- Keeps jets of water out of an aluminium electronics box, to IP66.
- The box's rim has a groove 2.5 mm wide and 2 mm deep. Its centre line is a rectangle of 100.9 by 86.9 mm with corners of 15.45 mm radius.
- A flat 4 mm aluminium lid comes down metal to metal on the rim, so the groove's depth is all the height there is.
- Only four M3 screws hold the lid, 97 by 83 mm apart. It must not bow between them.
- The lid is opened for service and closed again.
- 200 a year.

With screws only at the corners, the seal must be soft, or the lid lifts in between. Closed-cell sponge does that.

The section is 2.3 mm wide and 3 mm high. The width leaves 0.1 mm each side, so it drops into the groove. The height is squeezed to 2 mm, by a third. Solid rubber of that size could not go in at all: 2.3 × 3 = 6.9 mm² has to fit into 5 mm², and only a foam gives up volume.

I estimate 0.25 N per mm of length. Over about 350 mm that is 87 N, or 22 N per screw, which a 4 mm lid bears easily.

It is laser cut from 3 mm sheet as one closed ring. There is no joint to leak, and no tool to pay for.

The model, in CadQuery:

```python
"""Lid gasket."""

import cadquery as cq

BOX_W = 106
BOX_H = 92
BOX_WALL = 5
ROOM_R = 13
LID_GASKET, RIM_GROOVE, RIM_LAND = (2.3, 3), (2.5, 2), 1.2  # width and height of the sponge gasket and of its groove


def box_plan(inset, height):
    return (
        cq.Workplane("XY")
        .rect(BOX_W - 2 * inset, BOX_H - 2 * inset)
        .extrude(height)
        .edges("|Z")
        .fillet(ROOM_R + BOX_WALL - inset)
    )


def rim_band(width, height):
    """A band along the middle of the rim's groove, which runs inside the lid's screws."""
    middle = BOX_WALL - RIM_LAND - RIM_GROOVE[0] / 2
    return box_plan(middle - width / 2, height).cut(box_plan(middle + width / 2, height))


# The lid seats on the rim and squeezes it by a third, with 0.25 N/mm, under which the lid bows by 0.02 mm
gasket = rim_band(*LID_GASKET)

result = gasket
```
